To carry a 400 mm field wheel on its hub, a stainless tube 70 mm in diameter, a ring is welded round the tube and the wheel's two 1.5 mm steel discs are screwed to its face by six M6 screws on a 96 mm circle. The screws come in from the disc side, where nobody can hold a nut behind them, and the wheel brings 30 N·m of drive and 43 N·m of tilt from side loads. Lock nuts on the back of the discs reach inward to 66 mm radius; the place is wet and muddy, and 80 rings are needed a year.

Since no nut can be held, the ring itself carries the threads, and they set its thickness. At 6 mm an M6 gets six full turns. The load is small for that: tilt pulls the worst screw with 2 x 43 / (6 x 0.048) = 299 N, and drive adds 104 N across each.

The ring is 114 mm outside. That leaves 6 mm of metal beyond each screw and 9 mm to the lock nuts. The bore is 70.3 mm, so the ring slides along the tube to its place before welding.

I use 304, as it is welded to stainless and stays in the wet. The outline is laser-cut from plate; the six holes are drilled and tapped. It is tumbled to break the edges, then polished together with the tube.

CAD program (FreeCAD, mm):

```python
"""Hub flange."""

import math

import FreeCAD as App
import Part
from FreeCAD import Vector

RIM_PCD = 96
RIM_BOLTS = 6
HUB_D = 70
FLANGE_D, FLANGE_T = 114, 6
TAP = 6


def polar(r, angle, z):
    return Vector(r * math.cos(math.radians(angle)), r * math.sin(math.radians(angle)), z)


def ring(outer, inner, low, high):
    body = Part.makeCylinder(outer / 2, high - low, Vector(0, 0, low))
    bore = Part.makeCylinder(inner / 2, high - low + 2, Vector(0, 0, low - 1))
    return body.cut(bore)


RIM_ANGLES = [360 / RIM_BOLTS * (k + 0.5) for k in range(RIM_BOLTS)]
FLANGE_HOLES = [Part.makeCylinder(TAP / 2, FLANGE_T + 2, polar(RIM_PCD / 2, a, -1)) for a in RIM_ANGLES]

part = ring(FLANGE_D, HUB_D + 0.3, 0, FLANGE_T)
result = part.cut(FLANGE_HOLES)
Part.show(result)
```
